The saddle ends the vibrating length of a dulcimer's three strings. It stands in a slot across a fretboard 25 mm wide: 5.8 mm long, 2.5 mm deep, from x = 720.2 to 726 mm behind the nut. String pressure pushes it against the slot's front wall. Plain steel strings of 0.30 mm lie at -7 and 0 mm across and a wound one of 0.56 mm at 7 mm, pulling 100, 60 and 80 N. They arrive almost level, must sound from x = 721.7 mm at 5 mm above the playing face, and leave about 18° downward. The player must be able to lift it out by hand, to lower or replace it, and set it back without glue. 60 a year.

Pressure under thin steel decides the material. The melody string presses down with only 31 N, but on a line 0.3 mm wide, so I use rosewood, which is dense and hard, blackened and milled from strip.

The strip is 5.5 mm thick, 0.3 mm less than the slot, and slides out once the strings are slack. It goes 2.5 mm into the slot and stands 7 mm above the board.

Each string has a V notch of 60° whose floor curves down toward the tail at R17. The string bears along 4 mm instead of on one corner, at 100 / (17 x 0.3) = 20 MPa; it will bed in a little. The front bevel meets the notch floor 1.5 mm behind the front face, which gives a clear sounding edge at 721.7 mm and 5 mm high. About 2 mm of wood above the floor keeps the strings in place.

CAD program (FreeCAD, mm):

```python
"""Saddle. x = 0 is its tail face, 725.7 mm behind the nut when it stands against the slot's front wall; z = 0 is the playing face."""

from math import radians, tan

import FreeCAD as App
import Part
from FreeCAD import Vector

BOARD_W = 25
BRIDGE_T, BRIDGE_SEAT = 5.5, 2.5
SADDLE_SECTION = ((0, 5), (-1, 7), (-2.5, 7), (-BRIDGE_T, 3))
NOTCH_ANGLE = 60  # a notch curves down away from the frets: the string sounds from its edge and bears on all its length
SADDLE_NOTCH = (-5, 5, 17)
STRING_Y = (-7, 0, 7)


def bridge_section(crown):
    return [(-BRIDGE_T, -BRIDGE_SEAT), (0, -BRIDGE_SEAT), *crown]


crown = SADDLE_SECTION
notch = SADDLE_NOTCH

summit, height, radius = notch
points = [Vector(x, -BOARD_W / 2, z) for x, z in bridge_section(crown)]
bridge = Part.Face(Part.makePolygon(points + points[:1])).extrude(Vector(0, BOARD_W, 0))

half = BRIDGE_T * tan(radians(NOTCH_ANGLE / 2))
for y in STRING_Y:
    tip = Vector(summit, y, height)
    profile = Part.makePolygon([
        tip,
        Vector(summit, y + half, height + BRIDGE_T),
        Vector(summit, y - half, height + BRIDGE_T),
        tip,
    ])
    groove = Part.Face(profile).revolve(Vector(summit, 0, height - radius), Vector(0, 1, 0), 360)
    bridge = bridge.cut(groove)

result = bridge
Part.show(result)
```
